Each roller of a strain wave gear needs an axle that can also shift it, so that the technician can match the rollers to a printed gear cup.

- Zero is the seat on the carrier plate that the roller's inner ring rests on.
- Roller: ball bearing, 3 mm bore, 10 mm outside, 4 mm wide, in front of the seat. Its inner ring, about 5.2 mm across, must be clamped; its outer ring must run free.
- Plate: reamed 2.5 mm hole, 5.2 mm long from the seat and chamfered 0.3 mm there. Behind it sits an M2.5 self-locking nut, 2.75 mm high.
- Adjustment: 0.2 mm either way from the middle, made from the front with a screwdriver. The line of the shift must be visible.
- A fixed cover stands 7.6 mm in front of the seat.
- Load: allow 50 N across the roller. Greased, indoors.
- Six to a unit, 300 a year.

An eccentric does both jobs. The journal and head stand 0.2 mm off the shank's axis, so turning the stud moves the roller in or out. It is turned from 303 stainless: the shank on the bar's own axis, journal and head in an eccentric collet.

The journal is 2.99 mm and the shank 2.49 mm. Even with the offset the shank stays 0.05 mm inside the journal's outline, so the roller slides on from the shank's end. The journal stops 0.2 mm short of the seat; the nut therefore clamps the inner ring and not the step.

A 5 mm head, 2 mm high, stays within the inner ring's width and 1.6 mm clear of the cover. Its 1 mm slot lies along the throw and shows its line. The shank reaches 8.7 mm behind the seat, 0.75 mm past the nut. With 50 N acting 2.3 mm from where the hole grips it, it bends at 115 / 1.52 = 76 MPa, low for this steel.

CAD program (FreeCAD, mm):

```python
"""Roller stud. z = 0 lies on the roller's seat; journal and head stand off the shank toward +y."""

import FreeCAD as App
import Part
from FreeCAD import Vector

ROLLER = (3, 10, 4)  # 623, one on each seat of the carrier plate
M2_5 = 2.5
LEAD_IN = 0.3
SLIP = 0.01  # of a journal or shank in its bore
THROW = 0.2
STUD_HEAD_D, STUD_HEAD_H, STUD_SLOT = 5, 2, 1  # the slot points along the throw
STUD_L = 8.7
STUD_DRAW = 0.2  # the journal ends so far short of the seat, so that the nut clamps the roller's inner ring
STUD_JOURNAL_D, STUD_SHANK_D = ROLLER[0] - SLIP, M2_5 - SLIP

top = -ROLLER[2] - STUD_HEAD_H
head = Part.makeCylinder(STUD_HEAD_D / 2, STUD_HEAD_H, Vector(0, THROW, top))
journal = Part.makeCylinder(STUD_JOURNAL_D / 2, -top - STUD_DRAW, Vector(0, THROW, top))

# Shank, with an M2.5 thread at its end
shank = Part.makeCylinder(STUD_SHANK_D / 2, STUD_DRAW + STUD_L, Vector(0, 0, -STUD_DRAW))
shank = shank.makeChamfer(LEAD_IN, [e for e in shank.Edges if abs(e.CenterOfMass.z - STUD_L) < 1e-4])

stud = head.fuse(journal).fuse(shank).removeSplitter()
slot = Part.makeBox(STUD_SLOT, 2 * STUD_HEAD_D, STUD_SLOT, Vector(-STUD_SLOT / 2, THROW - STUD_HEAD_D, top))
stud = stud.cut(slot)

result = stud
Part.show(result)
```
